- Seals the joint between the lower housing of a robotic mower and its lid against splashing water, at up to 70 °C.
- Datum: the outer face of the housing's wall at the rim. Its outline is 452 x 220 mm, with corner radii of 40 at the nose and 35 at the tail.
- The rim is flat from 3.5 mm inside that face to 13 mm outside it.
- The lid stands on 14 round posts, 8.6 mm across, centred 7.5 mm outside the face. They hold the joint 2 mm open. The widest space between neighbouring posts is about 105 mm.
- A locating lip of the lid hangs down 3.9 mm inside the face.
- The lid is plastic and must not bow between its posts. Workshops will open it for repairs.

The lid is held only every 90 mm or so, and a firm rubber would lift it between the posts. Soft closed-cell EPDM foam seals at low pressure and stands the heat. It is 3 mm thick and the posts leave 2 mm, so it is squeezed by a third.

The ring runs from 3.3 mm inside the wall's face to 2.2 mm outside it, 5.5 mm wide in all. That leaves 0.6 mm to the lid's lip and 1 mm to the posts, so it can be laid in place without catching on either. It needs no screw holes.

A flat ring is cut from sheet in one stroke on a steel-rule die. The middle of the sheet is left over, and smaller gaskets can be cut from it.

The part in CadQuery (millimetres):

```python
"""Lid gasket. TUB_PLAN is the outer face of the housing's wall at the rim, and GASKET_EDGES count outward from it.
The nose points to -x; the origin lies on the rim's top, midway across and 90 mm ahead of the wall's outer face at the tail."""

import cadquery as cq

TUB_NOSE = -362
TUB_TAIL = 90
TUB_HALF = 110
TUB_WALL = 3.5
TUB_PLAN = [(TUB_NOSE, -TUB_HALF, 40), (TUB_TAIL, -TUB_HALF, 35), (TUB_TAIL, TUB_HALF, 35), (TUB_NOSE, TUB_HALF, 40)]
GASKET_T = 3
GASKET_EDGES = (2.2, 0.2 - TUB_WALL)


def prism(plan, z0, z1, grow=0.0):
    """A plan with corners (x, y, radius), grown outward and raised from z0 to z1."""
    body = (
        cq.Workplane("XY", origin=(0, 0, z0))
        .polyline([(x, y) for x, y, r in plan])
        .close()
        .offset2D(grow, "intersection")
        .extrude(z1 - z0)
    )
    for x, y, r in plan:
        corner = cq.selectors.NearestToPointSelector((x, y, (z0 + z1) / 2))
        body = body.edges("|Z").edges(corner).fillet(r + grow)
    return body


outer, inner = GASKET_EDGES
result = prism(TUB_PLAN, 0, GASKET_T, outer).cut(prism(TUB_PLAN, 0, GASKET_T, inner))
```
